At each end of a magnet rotor we want a plate that closes the magnets in, anchors their glass wrap and gives the balancing machine metal to drill. Measure from the core's end face outward.

The shaft's seat is 22.05 h5. At the front a 28 mm shaft collar stands 4 mm from the core, and the plate fills that space. The magnets stand at radii 19 to 22.3 and end at or just below the core's face. The wrap is 0.2 mm thick, steps down over the plate's rim, and is held there by a ring of 42.4 mm bore.

The machine drills from outside, past the collar. Each plate must give up about 4 g mm opposite the shaft's keyway, and as much again at up to six other places. The plate must not draw the magnets' field. Speed is 4,050 rpm, temperature 120 C. We need 20,000 a year.

A plain steel plate would short the magnets' field at their ends, so the plate is austenitic stainless. I choose 303 because it cuts freely, and turn it from bar with bore and rim in one chucking, so both run true.

The rim is 42 mm across. With 0.2 mm of wrap on each side it fills the ring's 42.4 mm bore, and it still covers the inner part of the magnets' ends. The bore is 22 H6 and presses on the shaft. The plate is 4 mm thick, the distance from core to collar.

Balancing holes are 5 mm across at a radius of 17 mm. They start at 14.5 mm, clear of the collar's 14, and end at 19.5 mm, clear of the rim. A hole 1.1 mm deep plus the drill's point removes 31 mm³, or 0.25 g × 17 = 4.3 g mm. The first one, opposite the keyway, is part of the design. Under its point 1.4 mm of metal remains.

CAD program (CadQuery, mm):

```python
"""End plate. The hole offsets the shaft's keyway; the balancing machine drills up to six more on the same circle, as each rotor needs them."""

import math
import cadquery as cq

EDGE = 0.3
END_PLATE_D = 42
END_PLATE_T = 4
BALANCE_R, BALANCE_HOLE_D, BALANCE_DEPTH = 17, 5, 1.1  # two-plane balance to ISO 21940 G2.5: the end plates are drilled until 3 g mm or less is left in each
CORE_SEAT_D = 22


def lean(length, draft):
    return length * math.tan(math.radians(draft))


r, floor = BALANCE_HOLE_D / 2, END_PLATE_T - BALANCE_DEPTH

drill = (
    cq.Workplane("XZ", origin=(-BALANCE_R, 0, 0))
    .polyline([(0, floor - lean(r, 31)), (r, floor), (r, END_PLATE_T), (0, END_PLATE_T)])
    .close()
    .revolve(360, (0, 0), (0, 1))
)

plate = (
    cq.Workplane("XY")
    .circle(END_PLATE_D / 2)
    .circle(CORE_SEAT_D / 2)
    .extrude(END_PLATE_T)
    .edges("%CIRCLE")
    .chamfer(EDGE)
    .cut(drill)
)

result = plate
```
